On the sloping console of a glue dispensing machine, the emergency stop and the mains switch sit below the surface, so that a sleeve or a passing box doesn't work them. This part holds both. 300 a year.

- The console is 1.5 mm steel with a window of 136 x 64 mm; the part sits behind it.
- Emergency stop: 22 mm threaded neck; its mushroom is 30 mm across and stands 28 mm above its seat; 42 mm deep behind.
- Rocker switch: 28 x 22 mm cut-out, snap-in for thin sheet; frame 31 x 25 mm.
- Neither may stand above the console's face, and a finger must get round the mushroom.
- A hand may strike the stop with 100 N.
- At least 85 mm is free behind the window.

A folded tray of 1.2 mm DC01 suits snap-in switches and welds well to the console. Laser cutting and four bends need no special tool.

Inside it measures 136 x 64 mm, flush with the window, and its flange edges butt against the console's back. The floor lies 35 mm below the console's face, so the 28 mm mushroom ends 7 mm under it. The heel of a hand still reaches it through the wide opening.

The stop's 22.3 mm hole is 32 mm left of the middle and the rocker's cut-out 27.5 mm right. That leaves 17 mm or more round the mushroom for fingers, and 29 mm to the rocker's frame.

The flanges stiffen the floor on all sides: 100 N bends the 64 mm span by about 0.2 mm at most, neglecting the holes. The tray is powder coated with the console.

The model, in CadQuery:

```python
"""Switch tray. Its origin is the middle of the floor's underside; z runs out toward the console, whose face is at z = 36.2."""

import cadquery as cq

SHEET = 1.2
THICK_SHEET = 1.5
TRAY = (136, 64)
TRAY_DEEP = 35
STOP_X, STOP_THREAD, POWER_X = -32, 22, 27.5
ROCKER_HOLE = 28, 22  # KCD4 cut-out

UPRIGHT = (True, True, False)


def folded(span, length, height, thick):
    """A sheet along y with a flange at each end of its span. A bend's inner radius is the thickness."""
    inside = (
        cq.Workplane("XY", origin=(0, 0, thick))
        .box(span - 2 * thick, length, height, centered=UPRIGHT)
        .edges("|Y and <Z")
        .fillet(thick)
    )
    return (
        cq.Workplane("XY")
        .box(span, length, height, centered=UPRIGHT)
        .edges("|Y and <Z")
        .fillet(2 * thick)
        .cut(inside)
    )


def tray(size, height, thick):
    """A sheet on z = 0 with four flanges, which nearly close at the corners."""
    x, y = size
    body = folded(x, y - 4 * thick, height, thick).union(
        folded(y, x - 4 * thick, height, thick).rotate((0, 0, 0), (0, 0, 1), 90)
    )
    flanges = cq.Workplane("XY", origin=(0, 0, 3 * thick))
    for way in (-1, 1):
        body = body.union(
            flanges.center(way * (x - thick) / 2, 0)
            .rect(thick, y - 2 * (thick + 0.2))
            .extrude(height - 3 * thick)
        )
        body = body.union(
            flanges.center(0, way * (y - thick) / 2)
            .rect(x - 2 * (thick + 0.2), thick)
            .extrude(height - 3 * thick)
        )
    return body


switch_tray = tray([s + 2 * SHEET for s in TRAY], TRAY_DEEP - THICK_SHEET + SHEET, SHEET)
switch_tray = switch_tray.cut(
    cq.Workplane("XY").center(STOP_X, 0).circle((STOP_THREAD + 0.3) / 2).extrude(SHEET)
)
switch_tray = switch_tray.cut(
    cq.Workplane("XY").center(POWER_X, 0).rect(*ROCKER_HOLE).extrude(SHEET)
)

result = switch_tray
```
